A slim air valve needs a front end that closes its cylinder and takes its front mounting screw. Take x from the valve's middle, y from its front, z from the rail it stands on.

- The valve body begins at y 5.5 and is 29.5 mm high. Its 8 mm cylinder opens at x 0, z 10.
- Pilot air arrives from a body duct at x -2.5, z 17.5 and must reach the cylinder.
- A soft seal, 0.6 mm wide and 1 mm thick, is squeezed to 0.8 mm. It rings the cylinder at 8.5 mm diameter and loops round the duct.
- Two M2 screws pass from the front into the valve at (x 3.1, z 4.3) and (-3.1, 25.3), heads 3.5 x 1.4 mm.
- An M2 screw at y 2.6 goes down into the rail, its 4 mm head seated at z 31. It pulls with an estimated 0.25 N·m / (0.2 x 2 mm) = 625 N, partly to hold the body down.
- 8 bar on 77 mm² pushes outward with 62 N.
- Valves stand every 10.5 mm. -5 to 50 °C. 120,000 a year.

Three screws, an air passage and a seal must share a piece 5.5 mm thick and 10.3 mm wide. Injection moulding forms them all at once, and PA6-GF30 has the stiffness to keep the joint closed.

The seal lies in a groove 0.9 mm wide and 0.8 mm deep, with solid faces beside it to take the clamping. A lane 1.1 mm wide and 1.8 mm deep leads air from the duct under the seal to the cylinder. It runs beside the mounting screw's hole, with about 1.1 mm of plastic between.

The tie screws' heads sink into 3.9 mm recesses, 1.5 mm deep. These come so near the sides that a skin of 0.1 mm or less would remain, so I open them sideways. The mounting screw's recess is opened to the front for the same reason.

At the top a lip reaches 1.7 mm over the body, so the mounting screw presses on the body as well.

Under that screw's head the plastic carries about 625 / 7.7 = 81 MPa. That is high, and loss of clamp when warm must be tested.

CAD program (FreeCAD, mm):

```python
"""End cap."""

import FreeCAD as App
import Part
from FreeCAD import Vector
from math import radians, tan

DRAFT = 0.5
SLOPE = tan(radians(DRAFT))
SEAL_SEAT = 0.8
VALVE_W = 10.3
HALF = VALVE_W / 2
CAP_L = 5.5
BODY_H = 29.5
BOSS_H = 33
CAP_LIP = 7.2
SCREW_YS, SCREW_SEAT, SCREW_HOLE, SCREW_RECESS = (2.6, 50.5), 31, 2.2, 5
TIES, TIE_SEAT, TIE_RECESS = ((3.1, 4.3), (-3.1, 25.3)), 1.5, 3.9  # x, z
DIMPLE_X, DIMPLE_D, DIMPLE_DEPTH = 3, 1, 0.8
AXIS_Z = 10
JOINT_RING = 8.5
JOINT_LOOP = 3.5
JOINT_GROOVE = 0.9
LANE_W = 1.1
DUCT_12 = (-2.5, 17.5)  # x, z
CAP_LANE, CAP_LANE_DEPTH = (DUCT_12, (DUCT_12[0], AXIS_Z + 1.5)), 1.8
UP = Vector(0, 0, 1)
DOWN = Vector(0, 0, -1)
BACK = Vector(0, 1, 0)


def block(x0, x1, y0, y1, z0, z1):
    corner = Vector(min(x0, x1), min(y0, y1), min(z0, z1))
    return Part.makeBox(abs(x1 - x0), abs(y1 - y0), abs(z1 - z0), corner)


def rod(at, way, d, length):
    return Part.makeCylinder(d / 2, length, Vector(*at), way)


def cored(at, way, d, depth):
    """A moulded hole with draft, d at its far end."""
    return Part.makeCone(d / 2 + depth * SLOPE, d / 2, depth, Vector(*at), way)


def run(ends, width, y, depth):
    """A round-ended strip between two points (x, z), from y towards the front."""
    start, end = [Vector(x, y, z) for x, z in ends]
    along = (end - start).normalize() * (width / 2)
    side = along.cross(BACK)
    outline = Part.Wire([
        Part.Arc(start + side, start - along, start - side).toShape(),
        Part.LineSegment(start - side, end - side).toShape(),
        Part.Arc(end - side, end + along, end + side).toShape(),
        Part.LineSegment(end + side, start + side).toShape(),
    ])
    return Part.Face(outline).extrude(Vector(0, -depth, 0))


def joint_groove(y, depth):
    """A ring round the cylinder, and on it a loop round duct 12 and the cap's lane.

    The seal fills 85% of it; the screws clamp the solid face on both sides.
    """
    centre = (0, y - depth, AXIS_Z)
    room = run(CAP_LANE, JOINT_LOOP + JOINT_GROOVE, y, depth)
    room = room.cut(run(CAP_LANE, JOINT_LOOP - JOINT_GROOVE, y, depth))
    room = room.fuse(rod(centre, BACK, JOINT_RING + JOINT_GROOVE, depth))
    room = room.cut(rod(centre, BACK, JOINT_RING - JOINT_GROOVE, depth))
    return room.removeSplitter()


def screw_way(y, top):
    """The hole of a mounting screw, cored from both ends."""
    return [
        cored((0, y, 0), UP, SCREW_HOLE, BODY_H / 2),
        cored((0, y, top), DOWN, SCREW_HOLE, top - BODY_H / 2),
    ]


def front_screw_seat():
    return [
        rod((0, SCREW_YS[0], SCREW_SEAT), UP, SCREW_RECESS, BOSS_H),
        block(-1.5, 1.5, -1, SCREW_YS[0], SCREW_SEAT, BOSS_H),
    ]


face = HALF - CAP_L * SLOPE
points = [(face, 0), (HALF, CAP_L), (HALF, CAP_LIP), (-HALF, CAP_LIP), (-HALF, CAP_L), (-face, 0)]
profile = Part.makePolygon([Vector(x, y, 0) for x, y in points + points[:1]])
cap = Part.Face(profile).extrude(Vector(0, 0, BOSS_H))
front_edges = [
    e for e in cap.Edges
    if e.CenterOfMass.y < 0.01 and abs(e.CenterOfMass.z - BOSS_H / 2) < 0.01 and abs(e.Length - BOSS_H) < 0.01
]
cap = cap.makeFillet(0.4, front_edges)

cuts = [
    block(-HALF, HALF, CAP_L, CAP_LIP, 0, BODY_H),
    joint_groove(CAP_L, SEAL_SEAT),
    run(CAP_LANE, LANE_W, CAP_L, CAP_LANE_DEPTH),  # leads pilot air 12 under the seal's ring to the front piston
]
for x, z in TIES:
    cuts.append(rod((x, 0, z), BACK, SCREW_HOLE, CAP_L))
    cuts.append(rod((x, 0, z), BACK, TIE_RECESS, TIE_SEAT))
    cuts.append(block(x, 2 * x, 0, TIE_SEAT, z - 1.3, z + 1.3))
cuts += screw_way(SCREW_YS[0], SCREW_SEAT)
cuts += front_screw_seat()
cuts.append(rod((DIMPLE_X, CAP_LIP - 1.4, BOSS_H), DOWN, DIMPLE_D, DIMPLE_DEPTH))

for tool in cuts:
    cap = cap.cut(tool)

result = cap.removeSplitter()
Part.show(result)
```
